Last gear of a small servo gearbox in a toy robot. It drives a shaft, but must slip before anything breaks when a child forces the joint. Heights count from the shaft flange's face, in mm.

- Pinion: 8 teeth, module 0.7, 25° pressure angle, shifted +0.25, at 11.6 centres, from 0.2 below to 7.3 above. Ratio 25:8.
- Shaft: stem 4.16 across, tapering slightly upwards, on a flange of 13. Across the flange run five ridges, 36° apart, 11.8 long, 2.6 wide at the foot and 0.7 high, with 45° flanks.
- A coil spring, 7.6 across, presses the gear on to the flange with 33 N. Its lower end sits 1.9 up.
- Drives 0.15 N m steadily and 0.3 at peak; slips at up to 0.35.
- Nothing may stand higher than 6, to leave room for lifting.
- 700,000 a year, greased.

I put the clutch in the gear itself. Five grooves across its underside match the shaft's ridges with 0.02 mm of clearance. Under too much torque the 45° flanks lift the gear 0.7 mm against the spring, and it drops into the next notch 36° on.

The teeth are 5.8 mm wide and the pinion reaches 1.5 mm above them, so they stay fully in mesh during that lift. At 0.35 N m they carry 0.35 / 0.00875 = 40 N. The 25 teeth are shifted by −0.2 to suit the 11.6 mm centres, and have round roots.

A recess of 11.6 mm from above seats the spring 1.9 mm over the flange, which keeps the stack short. About 1.2 mm of web remains between recess and grooves. The 4.28 mm bore slides freely on the stem.

Acetal runs quietly, slides well on the ridges and moulds accurately. All teeth lie in one mould half, so no parting line crosses them.

CAD program (CadQuery, mm):

```python
"""Output gear. The face of the shaft's flange, from which heights count, lies at z = -6.9 here."""

import math
import cadquery as cq


def polar(r, angle):
    return r * math.cos(math.radians(angle)), r * math.sin(math.radians(angle))


def tan(angle):
    return math.tan(math.radians(angle))


DRAFT = 1
PLAY = 0.25
SNUG = 0.02
OUTPUT_T = dict(count=25, module=0.7, shift=-0.2, addendum=1.1, thinned=0.06, angle=25)
OUTPUT_Z = (-6.9, -1.1)
STEM = 4
FLANGE = 13
DOG, DOG_ANGLE, DOG_RIDGES = 0.7, 45, 5
CLUTCH_Z = (-5, 1.6)


def toothed(h0, h1, count, module, shift, addendum, thinned, angle=20):
    """An involute gear with round roots and a tooth on +x."""
    pitch, alpha, tip = count * module / 2, math.radians(angle), module * (count / 2 + addendum + shift)
    base, root, foot = pitch * math.cos(alpha), pitch - module * (1.35 - shift), pitch - module * (1.15 - shift)
    involute = lambda a: math.tan(a) - a
    half = lambda r: math.degrees((math.pi / 2 + 2 * shift * math.tan(alpha) - thinned / module) / count + involute(alpha) - involute(math.acos(min(base / r, 1))))
    radii = [foot + (tip - foot) * k / 5 for k in range(6)]
    outline = cq.Workplane("XY", origin=(0, 0, h0)).moveTo(*polar(foot, -half(foot)))
    for k in range(count):
        rise, fall = ([polar(r, 360 * k / count + s * half(r)) for r in radii[::-s]] for s in (-1, 1))
        outline = (
            outline.spline(rise[1:], includeCurrent=True)
            .lineTo(*fall[0])
            .spline(fall[1:], includeCurrent=True)
            .threePointArc(polar(root, 360 * (k + 0.5) / count), polar(foot, 360 * (k + 1) / count - half(foot)))
        )
    return outline.close().extrude(h1 - h0)


def dogs(more=0.0, longer=0.0):
    """The clutch's star of ridges across the flange. With friction of 0.12 on ridges, teeth and stem, it lifts the gear against the spring (33 to 38 N) from 0.30 N m,
    and clicks over into the next notch at 0.35, where the roots of the teeth bear 36 MPa."""
    z, half, reach = OUTPUT_Z[0], 1.3 + more, FLANGE / 2 - 0.6 + longer
    wide, narrow = half + 0.5 / tan(DOG_ANGLE), half - (DOG + more) / tan(DOG_ANGLE)
    low, high = z - 0.5, z + DOG + more
    ridge = (
        cq.Workplane("YZ")
        .polyline([(wide, low), (narrow, high), (-narrow, high), (-wide, low)])
        .close()
        .extrude(reach, both=True)
    )
    star = ridge
    for k in range(1, DOG_RIDGES):
        star = star.union(ridge.rotate((0, 0, 0), (0, 0, 1), 180 * k / DOG_RIDGES))
    return star


pocket = cq.Workplane("XY", origin=(0, 0, CLUTCH_Z[0])).circle(11.6 / 2).extrude(-CLUTCH_Z[0], taper=-DRAFT)

result = (
    toothed(*OUTPUT_Z, **OUTPUT_T)
    .cut(pocket)
    .cut(dogs(SNUG, PLAY))
    .faces(">Z")
    .workplane(origin=(0, 0, 0))
    .hole(STEM + 2 * 0.14)
)
```
